- Job: end stop for a robot's turret that turns 185 degrees either way from its middle. It must let the turret's lug pass the halfway point from both sides, then stop it about 188 degrees from the middle.
- Datum: a fixed pivot pin, 20 mm in diameter, level and radial to the turret, across a slot 27 mm wide.
- The lug is 48 mm wide and sweeps over the pivot, 73 to 93 mm above it. At the stop its leading face is 63 mm past the pivot.
- Two buffers, 20 mm in diameter, stand 50 mm to each side, with their tops 33 mm below the pivot.
- Load: 20 kN from the lug at the drive's peak torque. In a crash the buffer yields at up to 120 kN.
- Unheated, dusty dock; 50 a year.

The range is more than one turn, so a fixed block would cut it short. This pawl is thrown over by the lug and stops it only on the far side.

It is symmetrical, with a finger reaching about 130 mm above the pivot and two heels. Tilted 50 degrees, one heel lies flat on its buffer and the finger's flank stands upright, 63 mm out, to meet the lug. The lug's face is then turned 8 degrees in plan, so it bears first on the plate's outer edge.

The crash load sets the thickness and the steel. With 120 kN on a heel 50 mm out, the lug pushes with 120 x 50 / 80 = 75 kN, and the pivot sees √(120² + 75²) = 141 kN. On 20 x 25.4 mm that is 278 MPa, which even S355 would bear: it yields at 345 MPa at this thickness. The plate leaves 0.8 mm a side in the slot.

The finger needs a stronger steel. Its neck is 27.4 mm wide and lies 21 mm below the lug's push, which bends it at 75,000 x 21 / (25.4 x 27.4² / 6) = 496 MPa. The pull along the finger adds 83 MPa, and the push on the plate's edge up to 248 MPa: 827 MPa in all. In S355 the finger would bend and could let the turret run past its stop. So the pawl is made of S960QL, which yields at 960 MPa and stays tough on a cold dock, down to -40 °C. A 20 mm plate wouldn't do even in this steel: its neck would see 827 x 25.4 / 20 = 1050 MPa.

It is plasma-cut, then drilled 20.24 mm so that it falls over freely, and blackened.

The model, in FreeCAD:

```python
"""Stop pawl, drawn upright: y is up, and the pivot's axis is z."""

import math
import FreeCAD as App
import Part
from FreeCAD import Vector


def spun(points, degrees):
    """Points (u, v) or (u, v, radius), turned about the origin."""
    c, s = math.cos(math.radians(degrees)), math.sin(math.radians(degrees))
    return [(u * c - v * s, u * s + v * c, *corner) for u, v, *corner in points]


def outline(points):
    """A flat face through points (u, v, radius), where each corner is rounded."""
    corners = [Vector(u, v, 0) for u, v, r in points]
    arcs = []
    for i, (u, v, r) in enumerate(points):
        corner = corners[i]
        back = (corners[i - 1] - corner).normalize()
        ahead = (corners[(i + 1) % len(corners)] - corner).normalize()
        half = back.getAngle(ahead) / 2
        reach = r / math.tan(half)
        middle = (back + ahead).normalize() * (r / math.sin(half) - r)
        arcs.append((corner + back * reach, corner + middle, corner + ahead * reach))
    edges = []
    for i, arc in enumerate(arcs):
        edges.append(Part.LineSegment(arcs[i - 1][2], arc[0]).toShape())
        edges.append(Part.Arc(*arc).toShape())
    return Part.Face(Part.Wire(edges))


FOOT_PLATE = 32
PAWL_Z = 85
A1_BUFFER = (20, 20)
PAWL_PIN = 20
PAWL_T, PAWL_TILT = 25.4, 50  # plate of S960QL: in a crash the finger's neck sees 827 MPa
PAWL_HEEL = FOOT_PLATE + A1_BUFFER[1] - PAWL_Z
PAWL_HALF = [*spun([(0, PAWL_HEEL, 14), (62, PAWL_HEEL, 4), (62, -12, 6)], PAWL_TILT), (28, 42, 12), *spun([(-63, 70, 4), (-63, 88, 3)], -PAWL_TILT)]
PAWL_PLAN = [*PAWL_HALF, (0, 132, 6), *((-u, v, r) for u, v, r in PAWL_HALF[::-1])]

plate = outline(PAWL_PLAN).extrude(Vector(0, 0, PAWL_T))
pivot = Part.makeCylinder((PAWL_PIN + 0.24) / 2, PAWL_T + 2, Vector(0, 0, -1))

result = plate.cut(pivot)
Part.show(result)
```
